Under a crane trolley, a level 19.9 mm pin carries the load by a swivel eye that swings in the trolley's 15 mm plate. One cheek on each face of the plate holds the pin. With the pin's axis as datum, the plate has a notch of 33 mm radius round it and reaches 56 mm to each side, from pin height upward. The track's underside passes 28 mm above the pin. The pair carries 5.5 kN, shared equally, and the pin must pass freely through both. At two a trolley, 400 are made a year.

The cheek is a short bridge over the notch with an eye in the middle. I laser-cut it from 6 mm S355. The band is 104 mm long, ending 4 mm short of the plate's edges to leave a weld land, and lies 6 to 22 mm above the pin. That keeps it 6 mm under the track.

Treated as built in at both sides of the 66 mm gap, 2.75 kN gives 23 N m in a 16 x 6 section, or 89 MPa. Round the pin the outline swells to a 25 mm radius, which leaves 15 mm of metal below the finished 20 mm bore; the bore's pressure is only 23 MPa. Welding would pull two finished bores out of line, so both cheeks are reamed together afterwards. A bore cut at the full 20 mm would leave the reamer no metal, so the laser cuts it at 18 mm, and a core drill then opens both to 19.7 mm ahead of the reamer. A 0.5 mm chamfer leads the pin in. The far cheek's faces the other cheek, where a countersink can't reach after welding, so I have both cut beforehand, at 1.5 mm: opening the bore to 20 mm takes 1 mm of that.

The model, in CadQuery:

```python
"""Trolley cheek."""

import math
import cadquery as cq

EDGE = 0.5  # lead-in chamfer of the reamed bore
HANGER_BORE = 20  # both cheeks are reamed together to this, after welding
CUT_BORE = 18  # the laser leaves metal for core drill and reamer
EYE_ROOM = 33
CHEEK_L, CHEEK_T, CHEEK_TOP, CHEEK_BAND, CHEEK_R = 104, 6, 22, 16, 25


def lug_outline(radius, *corners):
    """A round end about the origin, with tangents to the first and last corner; the corners run anticlockwise."""
    first, last = corners[0], corners[-1]
    leave = math.atan2(first[1], first[0]) - math.acos(radius / math.hypot(*first))
    meet = math.atan2(last[1], last[0]) + math.acos(radius / math.hypot(*last))
    middle = (meet + leave + 2 * math.pi) / 2
    start, through, end = [(radius * math.cos(a), radius * math.sin(a)) for a in (leave, middle, meet)]
    return cq.Workplane("XY").polyline([start, *corners, end]).threePointArc(through, start).close()


half, low = CHEEK_L / 2, CHEEK_TOP - CHEEK_BAND
result = (
    lug_outline(CHEEK_R, (EYE_ROOM, low), (half, low), (half, CHEEK_TOP), (-half, CHEEK_TOP), (-half, low), (-EYE_ROOM, low))
    .extrude(CHEEK_T)
    .faces(">Z")
    .workplane(origin=(0, 0, 0))
    .hole(CUT_BORE)
    .faces(">Z")
    .edges(cq.selectors.RadiusNthSelector(0))
    .chamfer(EDGE + (HANGER_BORE - CUT_BORE) / 2)  # EDGE is left after reaming
)
```
